- Closes an opening in the right front corner of a robot's cover, as a shallow dish seen from outside.
- The opening is cut in flat 1.9 mm steel sheet. It is 140 mm wide, 135 mm high at the inner end and 78 mm at the outer end. The upper edge is level and the lower one slopes.
- The pan is welded to the sheet from behind, all round the opening.
- Behind the sheet, 25 mm is free before the running track.
- No load but spray, grit and a hand while washing.
- It is painted with the cover.
- 100 a year.

Nothing loads this piece, so it follows the cover: DC01 sheet, 1.9 mm thick, which welds to its neighbour without burning through and takes the same paint.

It is one laser-cut blank with four bends. The floor lies 8 mm behind the sheet, well inside the free 25 mm, and four flanges rise from it at 45° to the edges of the opening. At that angle the floor is 8 mm smaller than the opening on every side. Water and grit run off the sloping lower flange, where a square-sided box would hold them.

A drawn dish would need a die for 100 pieces a year; the folded one needs none. Neighbouring flanges are each cut back by 0.3 mm at the rim, so they do not collide when the last one is bent. The inside bend radius is one sheet thickness.

CAD program (build123d, mm):

```python
"""Right recess pan. A floor with four flanges at 45 degrees, welded behind the corner's opening.
It lies in the robot's axes: x to the right as seen from the front, from the robot's middle; y to the rear, from the cover's middle; z up from the ground.
The sheet stands upright and is swept back by 35 degrees, so the opening's 140 of width are 115 along x."""

import math
from build123d import *

X, Y, Z = Vector(1, 0, 0), Vector(0, 1, 0), Vector(0, 0, 1)
SKIN = 1.9
SEAM = 0.3  # cut off each end of a flange at the rim, where it meets the next
FACE_X = 271
CREASE_X = 256
COVER_Y = 698
SHOULDER_Z = 594
DECK_Z = 642
SWEEP = 35
BONNET_SLOPE = 30
RECESS = [(417, 577), (417, 499), (302, 442), (302, 577)]  # x, z
RECESS_DEPTH = 8


def tan(degrees):
    return math.tan(math.radians(degrees))


def polar(radius, degrees):
    return (radius * math.cos(math.radians(degrees)), radius * math.sin(math.radians(degrees)))


CREASE_Y = COVER_Y - (DECK_Z - SHOULDER_Z) / tan(BONNET_SLOPE)


def plane(at, z=Z, x=None):
    return Plane(origin=at, x_dir=x or (Y if abs(Vector(z).X) > 0.9 else X), z_dir=z)


def rim(points):
    return list(zip(points, points[1:] + points[:1]))


def normal(points):
    return sum((a.cross(b) for a, b in rim(points)), Vector()).normalized()


def shared_edge(panels, child):
    """The earlier panel that a panel hangs on, the ends of their common edge, and whether both run the same way along it."""
    for k, panel in enumerate(panels):
        for a, b in rim(panel):
            along = (b - a).normalized()
            for c, d in rim(child):
                ends = sorted((p - a).dot(along) for p in (c, d))
                low, high = max(ends[0], 0), min(ends[1], (b - a).length)
                if high - low > 1 and all((p - a).cross(along).length < 1e-6 for p in (c, d)):
                    return k, a + along * low, a + along * high, (d - c).dot(along) > 0
    raise ValueError("a panel hangs on nothing")


def folded(facets, thickness, metal):
    """A sheet from the outlines of its panels on one face; the metal lies toward metal from the first.
    Each panel is bent from an earlier one, with an inside radius of one thickness and reliefs where the edge runs on."""
    panels = [[Vector(p) for p in facet] for facet in facets]
    if normal(panels[0]).dot(metal) < 0:
        panels[0].reverse()
    faces, bends = [Face(Wire.make_polygon(panel)) for panel in panels], []
    for child in range(1, len(panels)):
        parent, a, b, same = shared_edge(panels[:child], panels[child])
        if same:
            panels[child].reverse()
        up, next_up, along, length = normal(panels[parent]), normal(panels[child]), (b - a).normalized(), (b - a).length
        angle = up.get_angle(next_up)
        convex = up.cross(next_up).dot(along) > 0
        back = (thickness if convex else 2 * thickness) * tan(angle / 2)
        inward = {parent: up.cross(along), child: along.cross(next_up)}
        for k, way in inward.items():
            strips = [(0, length, back)]
            for end, out in ((0, -1), (length, 1)):
                at_corner = any((p - a - along * end).length < 1e-6 for p in panels[k])
                strips.append((end, end + out * (4 * back if at_corner else thickness), back if at_corner else back + thickness))
            for u0, u1, depth in strips:
                faces[k] = faces[k].cut(Face(Wire.make_polygon([a + along * u + way * v for u, v in ((u0, -1), (u1, -1), (u1, depth), (u0, depth))]))).faces()[0]
        bends.append((a, along, length, up, angle, convex, back, inward))
    solids = [Solid.extrude(face, normal(panel) * thickness) for face, panel in zip(faces, panels)]
    for a, along, length, up, angle, convex, back, inward in bends:
        low, high = 0, length
        for k, way in inward.items():
            on_line = [(v.center() - a).dot(along) for v in faces[k].vertices() if abs((v.center() - a).dot(way) - back) < 1e-5]
            low, high = max(low, min(on_line)), min(high, max(on_line))
        start = a + up.cross(along) * back
        end_face = Face(Wire.make_polygon([start + along * u + up * v for u, v in ((low, 0), (high, 0), (high, thickness), (low, thickness))]))
        solids.append(Solid.revolve(end_face, angle, Axis(start - up * thickness, along) if convex else Axis(start + up * 2 * thickness, -along)))
    add(solids)


def corner_point(side, x, z):
    """A point on the inner face of a front corner, below or above the shoulder."""
    rise = max(z - SHOULDER_Z, 0) / (DECK_Z - SHOULDER_Z)
    return Vector(side * x, -COVER_Y + rise * (COVER_Y - CREASE_Y) + (x - FACE_X + rise * (FACE_X - CREASE_X)) * tan(SWEEP), z)


def swept_plane(side, at):
    """The plane of a facet that is swept back, with x to the right and y up."""
    dx, dy = polar(1, SWEEP)
    return plane(at, (side * dy, -dx, 0), (dx, side * dy, 0))


back = -swept_plane(1, (0, 0, 0)).z_dir
mouth = [corner_point(1, *p) for p in RECESS]
centre = sum(mouth, Vector()) / 4
inward = [way if way.dot(centre - a) > 0 else -way for a, b in rim(mouth) for way in [back.cross((b - a).normalized())]]
floor = [p + back * RECESS_DEPTH + (inward[k - 1] + inward[k]) * (RECESS_DEPTH / (1 + inward[k - 1].dot(inward[k]))) for k, p in enumerate(mouth)]
flanges = [[a, b, d + (c - d).normalized() * SEAM, c + (d - c).normalized() * SEAM] for (a, b), (c, d) in zip(rim(floor), rim(mouth))]
with BuildPart() as pan:
    folded([floor, *flanges], SKIN, back)

result = pan.part
```
